A robot's base axis has to turn slightly more than a full circle and still end on a solid stop. A pin on the turning side therefore pushes a loose piece along a slot in the fixed base until it meets the slot's end. Design that loose piece. Heights are from the slot's floor.

- Slot: 40.3 mm wide, 12 deep, round ends, centres 60 mm apart.
- Turning face overhead at 44 mm; it must keep the piece in.
- Pin: 20 mm thick, hanging down to 14 mm.
- A soft buffer sleeve, 20 mm bore, 30 outside, 27 long, takes the contact and is carried by the piece.
- Push: 13 kN, from either side.
- Dry, some dust. 150 a year.

The piece may turn in its slot, so everything about it can be round, and it comes off the lathe complete.

The foot is 40 mm across and 13 high. It slides with 0.3 mm of play and meets the slot's round end over a wide arc. Its top lies 1 mm below the pin, so the pin meets the sleeve first. The full push acts 27 mm up and the slot's wall ends at 12 mm, so it tips the dog with 13,000 × 15 = 195,000 N mm. Friction aside, the foot's back edge then rises 1 mm and catches under the pin, which holds it down with about 195,000 / 38 = 5,100 N. The 20 mm stem carries the sleeve and ends at 43 mm, 1 mm under the turning face, which keeps the dog from climbing out.

The push acts about 14 mm above the stem's root: 13,000 × 14 / 785 = 232 MPa. Mild steel would be at its yield point, so I use 42CrMo4. Corners have 1 mm chamfers.

CAD program (build123d, mm):

```python
"""Stop dog."""

import math
from collections import namedtuple
from typing import NamedTuple
from build123d import *

Facing = namedtuple("Facing", "face outline high band", defaults=(6, 0))
Pocket = namedtuple("Pocket", "face outline depth cored fit mouth", defaults=(0, False, 0))  # a seal's seat opens to its mouth in a cone
FineThread = namedtuple("FineThread", "face spots d pitch depth")  # tapped in milled bores
Spigot = namedtuple("Spigot", "face outline high band")  # a band milled down to the face, all round a disc that is left standing
Turned = namedtuple("Turned", "outside inside grooves", defaults=((), ()))
DRILL_POINT = 140
LEAD_IN = 0.4
SEAL_LEAD_IN = 30  # degrees
BEARING_GRIP = 0.01  # k5 journals, N7 seats


class Ring(NamedTuple):
    bore: float
    od: float
    width: float

    @property
    def journal(self):
        return self.bore + BEARING_GRIP

    @property
    def seat(self):
        return self.od - BEARING_GRIP


def polar(radius, angle, centre=(0, 0)):
    return (centre[0] + radius * math.cos(math.radians(angle)), centre[1] + radius * math.sin(math.radians(angle)))


def stepped(start, *lands, bore=False, edge=0.5):
    """The profile (diameter, z) of lands (diameter, z of its end), with a chamfer on each corner that stands out."""
    way, points = (-1 if bore else 1), []
    for k, (d, end) in enumerate(lands):
        first, last = (edge if j in (-1, len(lands)) else min(edge, way * (d - lands[j][0]) / 2) for j in (k - 1, k + 1))
        points += [(d - 2 * way * first, start), (d, start + first)] if first > 0 else [(d, start)]
        points += [(d, end - last), (d - 2 * way * last, end)] if last > 0 else [(d, end)]
        start = end
    return [p for k, p in enumerate(points) if k == 0 or math.dist(p, points[k - 1]) > 1e-6]


def tip_diameter(gear):
    return gear.module * (gear.teeth + 2)


def bearing_to(a, b):
    return math.degrees(math.atan2(b[1] - a[1], b[0] - a[0]))


DOG_FOOT = (40, 13)
DOG_SLEEVE = Ring(20, 30, 27)
STOP_DOG = Turned(stepped(0, DOG_FOOT, (DOG_SLEEVE.bore, 43), edge=1))


def band(face, outline, lift=0):
    """The closed wire of an outline on a face."""
    if len(outline) == 1:
        return Wire.make_circle(outline[0][2], Plane(face._replace(out=1).seat(outline[0], lift * face.out)))
    normals = [bearing_to(a, b) - math.degrees(math.acos((a[2] - b[2]) / math.dist(a[:2], b[:2]))) for a, b in zip(outline, outline[1:] + outline[:1])]
    edges = []
    for k, corner in enumerate(outline):
        after, start = outline[(k + 1) % len(outline)], normals[k - 1]
        arc = [face.point(polar(corner[2], start + (normals[k] - start) % 360 * share, corner), lift) for share in (0, 0.5, 1)]
        edges += [Edge.make_three_point_arc(*arc), Edge.make_line(arc[2], face.point(polar(after[2], normals[k], after), lift))]
    return Wire(edges)


def section_edges(points):
    """Edges in the XZ plane through (diameter, z); a third number rounds that corner."""
    corners = [Vector(p[0] / 2, 0, p[1]) for p in points]
    edges, here = [], corners[0]
    for k, corner in enumerate(corners[1:], 1):
        if len(points[k]) == 3:
            back, on = (corners[k - 1] - corner).normalized(), (corners[k + 1] - corner).normalized()
            half, radius = math.radians(back.get_angle(on) / 2), points[k][2]
            first, last = corner + back * (radius / math.tan(half)), corner + on * (radius / math.tan(half))
            edges += [Edge.make_line(here, first), Edge.make_three_point_arc(first, corner + (back + on).normalized() * (radius / math.sin(half) - radius), last)]
            here = last
        else:
            edges.append(Edge.make_line(here, corner))
            here = corner
    return edges


def spun(points):
    """A closed profile (diameter, z), revolved about z."""
    return Solid.revolve(Face(Wire(section_edges([*points, points[0]]))), 360, Axis.Z)


def tube(bore, od, z0, z1):
    return spun([(bore, z0), (od, z0), (od, z1), (bore, z1)])


def turn(blank):
    """Revolves a turned piece in the part being built, and cuts its grooves."""
    z0, z1, inside = blank.outside[0][1], blank.outside[-1][1], list(blank.inside)
    back = [(0, z1)] * (not inside or inside[-1][1] < z1) + inside[::-1] + [(0, z0)] * (not inside or inside[0][1] > z0)
    revolve(Face(Wire(section_edges([*blank.outside, *back, blank.outside[0]]))), Axis.Z)
    for root, start, end in blank.grooves:
        add(tube(root, root + 12, start, end), mode=Mode.SUBTRACT)


def hole_tool(holes):
    """What drill, tap, reamer, countersink and counterbore take away at one spot."""
    d, deep = (holes.d - 0.2, holes.depth + 1) if holes.ream else (holes.d, holes.depth)
    points = [(0, -deep - d / 2 / math.tan(math.radians((holes.point or DRILL_POINT) / 2))), (d, -deep)]
    if holes.tap or holes.ream:
        reach = min(holes.thread or holes.depth, deep - 0.1)
        points += [(d, -reach), (holes.tap or holes.d, -reach)]
    mouth = points[-1][0]
    if holes.sink:
        points += [(mouth, (mouth - holes.sink) / 2), (holes.sink + 2, 1)]
    elif holes.cbore:
        points += [(mouth, 0), (holes.cbore, 0), (holes.cbore, holes.above)]
    else:
        points += [(mouth, 1)]
    return spun([*dict.fromkeys(points), (0, points[-1][1])])


def machine(cuts):
    """Cuts faces, pockets and holes in the part being built."""
    for cut in cuts:
        if isinstance(cut, Facing):
            extrude(Face(band(cut.face, cut.outline)), cut.high, cut.face.way, mode=Mode.SUBTRACT, clean=False)
        elif isinstance(cut, Spigot):
            d = 2 * cut.outline[0][2]
            add(cut.face.seat(cut.outline[0]) * tube(d, d + 2 * cut.band, 0, cut.high), mode=Mode.SUBTRACT, clean=False)
        elif isinstance(cut, Pocket) and cut.fit:
            d = 2 * cut.outline[0][2]
            lead_in = [(d, (d - cut.mouth) / 2 / math.tan(math.radians(SEAL_LEAD_IN))), (cut.mouth, 0), (cut.mouth, 1)] if cut.mouth else [(d, -LEAD_IN), (d + 2 * LEAD_IN + 2, 1)]
            seat = spun([(0, -cut.depth), (d, -cut.depth), *lead_in, (0, 1)])
            add(cut.face.seat(cut.outline[0]) * seat, mode=Mode.SUBTRACT, clean=False)
        elif isinstance(cut, Pocket):
            extrude(Face(band(cut.face, cut.outline, 1)), cut.depth + 1, -cut.face.way, mode=Mode.SUBTRACT, clean=False)
        else:
            with Locations(*[cut.face.seat(spot) for spot in cut.spots]):
                add(tube(0, cut.d, -cut.depth, 1) if isinstance(cut, FineThread) else hole_tool(cut), mode=Mode.SUBTRACT, clean=False)


def flank(module, teeth, backlash):
    """Points (radius, half the tooth's angle in degrees) from root to tip, as a hob of 20 degrees leaves them."""
    pitch, pressure, corner = module * teeth / 2, math.radians(20), 0.3 * module
    base, thick = pitch * math.cos(pressure), math.pi * module / 4 - backlash / 2
    sunk = 1.25 * module - corner
    across = thick + sunk * math.tan(pressure) + corner / math.cos(pressure)
    points = []
    for lean in map(math.radians, (0, 40, 58, 70)):
        x, y = sunk * math.tan(lean) + corner * math.sin(lean), pitch - sunk - corner * math.cos(lean)
        points.append((math.hypot(x, y), (across + sunk * math.tan(lean)) / pitch - math.atan2(x, y)))
    low = max(points[-1][0], base)
    for share in (0.15, 0.4, 0.7, 1):
        radius = low + share * (pitch + 1.05 * module - low)
        angle = math.acos(base / radius)
        points.append((radius, thick / pitch + math.tan(pressure) - pressure - math.tan(angle) + angle))
    return [(radius, math.degrees(angle)) for radius, angle in points]


def hob(gear):
    """Cuts the tooth gaps in the part being built; one tooth points along x."""
    half = 180 / gear.teeth
    sides = [[Vector(*polar(r, half + way * (half - a)), gear.z0) for r, a in flank(gear.module, gear.teeth, gear.thinned * gear.module)] for way in (-1, 1)]
    beyond = Vector(*polar(tip_diameter(gear) / 2 + gear.module, half), gear.z0)
    gap = Face(Wire([Edge.make_spline(sides[0]), Edge.make_line(sides[0][-1], beyond), Edge.make_line(beyond, sides[1][-1]), Edge.make_spline(sides[1]), Edge.make_line(sides[1][0], sides[0][0])]))
    with PolarLocations(0, gear.teeth):
        add(Solid.extrude(gap, (0, 0, gear.z1 - gear.z0)), mode=Mode.SUBTRACT, clean=False)


def broach(keyway, length):
    Box(keyway.reach, keyway.width, length, align=(Align.MIN, Align.CENTER, Align.MIN), mode=Mode.SUBTRACT)


blank = STOP_DOG
cuts = ()
gear = None
keyway = None

with BuildPart() as piece:
    turn(blank)
    machine(cuts)
    if keyway:
        broach(keyway, blank.outside[-1][1])
    if gear:
        hob(gear)

result = piece.part
```
